On the rear end of a robot joint's hollow axle, a magnetic code disc tells which turn the motor is in, each worth 3.6° of the joint. The axle is 18.96 mm across above a shoulder of 19.96 mm and has a conical dimple 2.2 mm above that shoulder; the disc, 56 mm across, 0.6 mm thick and with a 23 mm bore, must lie 4.5 mm above the shoulder on a 0.2 mm shim. A reader's fork comes in to a radius of 25 mm and a wire bushing hangs 8 mm above the shoulder. The hub that joins them comes off whenever the board below is changed and must return to the same angle; it turns at 120°/s with no load but the disc, and 6,000 are required each year.

The hub has to find its height and angle again without being measured. It stands on the axle's shoulder, which sets the height. An M2.5 cone-point screw through its side enters the dimple, which sets the angle.

It is turned from 6061 bar, which is light and doesn't disturb the magnetic disc. The screw hole is drilled and tapped in a jig.

The bore is 19.0 mm, a free slide over the axle. The body is 28 mm across, so its screw hole has 4.5 mm of thread, and the reader's fork stays 11 mm away. A 5 mm screw, less its 0.9 mm point, engages 4.1 mm of that thread, 1.6 times its diameter. The seat for shim and disc lies 4.3 mm above the shoulder. A collar of 22.96 mm rises through the disc's bore and centres it for gluing.

In all the hub is 6.5 mm high and ends 1.5 mm below the bushing. A small centring error does no harm, since the disc need only tell one 3.6° step from the next.

The part in CadQuery (millimetres):

```python
"""Large encoder hub."""

import cadquery as cq

AXLE_R = 10
BOARD = 136
POST_L = 16
SLIP = 0.02
LEAD_IN = 0.4
DISC_DROP = 5
SHIM_T = 0.2
HUB_SCREW_AT = 165
BOARD_T = 1.6

plate_z = BOARD + BOARD_T + POST_L
disc_z = plate_z - DISC_DROP
encoder_hub_z = (disc_z - 4.5, disc_z + 2)
encoder_seat_r = AXLE_R - 0.5


def dimple():
    """The conical seat of the encoder hub's screw in the axle; its plane's normal points outward."""
    return cq.Workplane("YZ", origin=(encoder_seat_r - SLIP, 0, encoder_hub_z[0] + 2.2))


def encoder_hub_profile():
    (low, top), seat, bore = encoder_hub_z, disc_z - SHIM_T, encoder_seat_r
    flange_r, spigot_r = AXLE_R + 4, AXLE_R + 1.5 - SLIP
    return [
        (bore, low + 0.2),
        (bore + 0.2, low),
        (flange_r - LEAD_IN, low),
        (flange_r, low + LEAD_IN),
        (flange_r, seat),
        (spigot_r, seat),
        (spigot_r, top - LEAD_IN),
        (spigot_r - LEAD_IN, top),
        (bore, top),
    ]


def make_encoder_hub():
    """It stands on the axle's shoulder, and the screw's cone in the dimple clocks it, so it goes back as it was after a change of board.
    Its disc only tells which turn the motor is in, each 3.6 degrees of the joint; the joint's zero and fine angle come from the motor's encoder.
    Heights count from the joint's output face, so the large axle's shoulder, where this hub begins, is at z = 144.1."""
    hub = cq.Workplane("XZ").polyline(encoder_hub_profile()).close().revolve(360, (0, 0, 0), (0, 1, 0))
    screw_hole = dimple().circle(1.25).extrude(5, both=True).rotate((0, 0, 0), (0, 0, 1), HUB_SCREW_AT)
    return hub.cut(screw_hole)


result = make_encoder_hub()
```
